Five small rollers circle a screw inside this nut and pass 150 N to it, in push and in pull. Take the nut's middle as datum. The rollers orbit at a radius of 1.75 mm. Their ends have ring ridges of 1.0 pitch diameter and 90° flanks, centred at ±1.75 and ±2.45; their middles are 1.7 across within ±1.3. Carrier rings, 5.1 across and 0.5 thick, start at ±2.85 and are kept in by sprung wire rings of 0.3 wire. The nut fits a 6.5 bore in the rod, is clamped on both end faces and may be up to 9 long. Each roller goes in from one end, down the centre, and then moves outward. A thousand are made a year.

Since the rollers have rings and not threads at their ends, the nut needs only ring grooves. They are turned in one chucking, hardened to 60 HRC and ground, without any internal helix.

Pitch diameter is 2 × (1.75 + 0.5) = 4.5. At each end one full ridge and one half ridge meet the rollers. In either direction that gives three loaded flanks a roller, fifteen in all, at 10 N each along the axis.

Between the ends the bore opens to 5.4 over 3.4 mm, which clears the rollers' middles by 0.1. The 4.3 bore over the ridges lets a roller pass down the centre.

Each end has a 5.2 seat for its carrier and a groove for the wire ring behind a 0.3 lip. The outside is 6.48 and the length 8.2; the thinnest wall, at the wire groove, is 0.49.

The model, in OpenSCAD:

```openscad
// Roller nut.

$fn = 96;

EDGE_BREAK = 0.1;
LEAD_IN = 0.3;
// 90 degree flanks
PITCH = 0.7;
ADDENDUM = 0.1;
DEDENDUM = 0.14;
SCREW_R = 1;
ROLLER_R = 0.75;
ROLLER_END_R = 0.5;
ORBIT_R = SCREW_R + ROLLER_R;
NUT_R = ORBIT_R + ROLLER_END_R;
END_RIDGES = [2.5 * PITCH, 3.5 * PITCH];
ROLLER_HALF = 4 * PITCH;
NUT_D = 6.5;
NUT_PLAY = 0.02;
NUT_L = 8.2;
NUT_RELIEF_D = 5.4;
NUT_RELIEF_L = 3.4;
CAGE_SEAT_D = 5.2;
CLIP_WIRE = 0.3;
CLIP_R = 2.6;
CLIP_GROOVE_W = 0.5;
NUT_LIP = 0.3;

// The solid of a half section of [radius, z] points.
module turned(points) {
    rotate_extrude() polygon(points);
}

// The four corners of one straight-flanked ring ridge, in rising z.
function ridge(pitch_r, z, outward = 1) =
    let (root = pitch_r - outward * DEDENDUM,
         crest = pitch_r + outward * ADDENDUM)
    [[root, z - PITCH / 4 - DEDENDUM], [crest, z - PITCH / 4 + ADDENDUM],
     [crest, z + PITCH / 4 - ADDENDUM], [root, z + PITCH / 4 + DEDENDUM]];

function mirrored(points) =
    [for (i = [len(points) - 1 : -1 : 0]) [points[i][0], -points[i][1]]];

// The nut's bore from its middle to its front end.
function nut_profile() =
    let (root = NUT_R + DEDENDUM,
         relief = NUT_RELIEF_D / 2,
         seat = CAGE_SEAT_D / 2,
         groove = CLIP_R + CLIP_WIRE / 2,
         inner = ridge(NUT_R, END_RIDGES[0] + PITCH / 2, -1),
         outer = ridge(NUT_R, END_RIDGES[1] + PITCH / 2, -1),
         lip = NUT_L / 2 - NUT_LIP)
    concat(
        [[relief, NUT_RELIEF_L / 2], [root, NUT_RELIEF_L / 2]],
        inner,
        [outer[0], outer[1], [outer[1][0], ROLLER_HALF],
         [seat, ROLLER_HALF], [seat, lip - CLIP_GROOVE_W],
         [groove, lip - CLIP_GROOVE_W], [groove, lip],
         [seat, lip], [seat, NUT_L / 2]]
    );

r = (NUT_D - NUT_PLAY) / 2;
half = concat(nut_profile(), [[r - EDGE_BREAK, NUT_L / 2], [r, NUT_L / 2 - LEAD_IN]]);

turned(concat(half, mirrored(half)));
```
